A safety scanner at the nose of a robot must be set 0.75 degrees downward, and held there, once the robot stands on its wheels. This part joins the scanner to a 3 mm steel tray. From the scanner's vertical axis, its base is 80 mm square with four M4 threads, 8 deep, on a 60 mm square. The base sits 7 mm above the tray. A 6 mm post stands on the tray 70.5 mm to the robot's right of the axis and 13 toward the tail. The scanner weighs 0.8 kg. Adjustment is made from above with the scanner in place, and must not drift in a vehicle that drives over 5 mm steps. We build 300 a year, for indoor use.

Three points set a plane without rocking, so the plate stands on three jack screws, with a screw beside each that pulls it down and locks it.

It is flat 4 mm S235, laser-cut: an 80 mm square under the scanner with three ears, two on the right and one on the left. They reach 63 mm from the axis, so all six screws are free of the scanner and can be turned from above. The right-hand ears clear the post by more than 8 mm.

The M4 jack threads lie 56 mm out, the 4.5 mm holes for the pull-down screws 47. The right-hand jacks are 50 mm apart fore and aft, so 0.75 degrees is 0.65 mm, about one turn. With the plate 4 mm thick, 3 mm of the 7 remain below it for adjustment.

The pull-down screws are tightened to only 0.4 N m, and all six screws get threadlocker. Each then pulls with about 500 N, 9 mm inside its jack, which bends the 14 mm wide ear to 180 MPa at the hole, against a yield point of 235. The 3 N m that is usual for M4 would fold the ears and spoil the setting.

The scanner's screws come from below and are countersunk, to keep that gap free.

The part in build123d (millimetres):

```python
"""Levelling plate. Drawn underside up. It is screwed under the front scanner, and set with a beam finder once the robot stands on its wheels."""

from build123d import *

SCANNER = 80
SCANNER_PITCH = 60
LEVEL_T = 4
FRONT_LEVELS, FRONT_JACKS = [[(-x, -25), (-x, 25), (x, 0)] for x in (47, 56)]  # from the scanner's axis
LEVEL_RIM = 7
CLEAR = {3: 3.4, 4: 4.5, 5: 5.5, 6: 6.6, 8: 9, 10: 11}
ISO10642 = {4: (8.96, 2.48, 2.5), 5: (11.2, 3.1, 3), 6: (13.44, 3.72, 4), 8: (17.92, 4.96, 5)}
SIDES = (1, -1)


def corners(dx, dy, about=(0, 0)):
    return [(about[0] + a * dx / 2, about[1] + b * dy / 2) for a in SIDES for b in SIDES]


SCANNER_HOLES = corners(SCANNER_PITCH, SCANNER_PITCH)

with BuildPart() as plate:
    with BuildSketch():
        RectangleRounded(SCANNER, SCANNER, 6)
        for x, y in FRONT_JACKS:
            with Locations((x / 2, y)):
                SlotCenterToCenter(abs(x), 2 * LEVEL_RIM)
    extrude(amount=LEVEL_T)
    with Locations(*[(x, y, LEVEL_T) for x, y in SCANNER_HOLES]):
        CounterSinkHole(CLEAR[4] / 2, ISO10642[4][0] / 2, counter_sink_angle=90)
    with Locations(*FRONT_LEVELS):
        Hole(CLEAR[4] / 2)
    with Locations(*FRONT_JACKS):
        Hole(2)

result = plate.part
```
